Tools with the ISO 9409-1-50-4-M6 pattern must fit the end of a robot's hand. Take the tool's face as datum. A rotating spindle, 55 mm outside and 47.6 inside, ends 12 mm behind it, and the hand's fixed nose ends 26 mm behind it. Four 6.1 mm holes, evenly spaced, go through the spindle's wall 18 mm behind the tool's face. Inside the spindle sits the jaws' actuator, 40 mm across; it is held by its threaded nose, M20 x 1.5 and 8.5 mm long, which points at the tool, and its rod passes through to the tool. A 3 mm camera cable runs beside the actuator.

The actuator pulls or pushes with up to 7 kN, the tool carries 80 kg at 175 mm, and the spindle turns it with up to 160 N m. Used outdoors; 30 a year.

The piece is a cap on the spindle that also holds the actuator, so the jaws' force closes through it and never reaches the spindle's bearing. I turn and tap it from 7075-T6 and drill the tool's pattern on the mill: four M6 on a 50 mm circle and a 6 mm dowel, round the turned 31.5 mm recess.

The recess is 3 mm deep and leaves 9 mm of M20 x 1.5 thread. Over 8.5 mm, 7 kN shears it at roughly 22 MPa. The M6 threads have the full 12 mm.

A skirt, 70 mm outside, reaches 13 mm over the spindle and stops 1 mm short of the nose. Four M6 set screws go through it into the spindle's wall; 160 N m asks 160 / (4 x 0.0275) = 1.45 kN of each. Held level, the load adds up to 2.75 kN. A 4.5 mm hole lets the camera's cable out between actuator and spindle. It is anodised black.

CAD program (OpenSCAD, mm):

```openscad
// Tool flange. The jaw actuator's nose screws into its middle, M20 x 1.5; four set screws pin it to the spindle.
//
// z points towards the tool, and the tool's face, the datum, lies at z = 338.

$fn = 180;

eps = 0.01;
LEAD_IN = 0.5;
TIGHT = -0.02;
NOSE_END = 312;
TOOL_FACE = 338;
SPINDLE_D = 55;
SPINDLE_BORE = 47.625;
SPINDLE_END = 326;
JAW_ACTUATOR_D = 40;
CAMERA_LEAD = (SPINDLE_BORE + JAW_ACTUATOR_D) / 4;  // between the jaw actuator and the spindle

// A hole down from the origin, open at the top.
module hole(diameter, depth) {
    translate([0, 0, -depth])
        cylinder(d = diameter, h = depth + eps);
}

// The round piece, with its chamfers in the half section.
module body() {
    socket = (SPINDLE_D + 0.05) / 2;
    rim = 70 / 2;
    recess = 31.5 / 2;
    thread = 20 / 2;
    back = NOSE_END + 1;

    rotate_extrude()
        polygon([
            [socket, back + LEAD_IN],
            [socket + LEAD_IN, back],
            [rim - LEAD_IN, back],
            [rim, back + LEAD_IN],
            [rim, TOOL_FACE - 1],
            [rim - 1, TOOL_FACE],
            [recess + LEAD_IN, TOOL_FACE],
            [recess, TOOL_FACE - LEAD_IN],
            [recess, TOOL_FACE - 3],
            [thread, TOOL_FACE - 3],
            [thread, SPINDLE_END],
            [socket, SPINDLE_END]
        ]);
}

module flange() {
    through = TOOL_FACE - SPINDLE_END + eps;

    difference() {
        body();

        translate([0, 0, TOOL_FACE]) {
            // ISO 9409-1-50-4-M6
            for (a = [45 : 90 : 315])
                rotate([0, 0, a])
                    translate([50 / 2, 0, 0])
                        hole(6, through);

            translate([25, 0, 0])
                hole(6 + TIGHT, 6.5);

            // camera lead
            translate([0, CAMERA_LEAD, 0])
                hole(4.5, through);
        }

        // set screws
        for (a = [45 : 90 : 315])
            rotate([0, 0, a])
                translate([69 / 2 + 1, 0, SPINDLE_END - 6])
                    rotate([0, 90, 0])
                        hole(6, 10);
    }
}

flange();
```
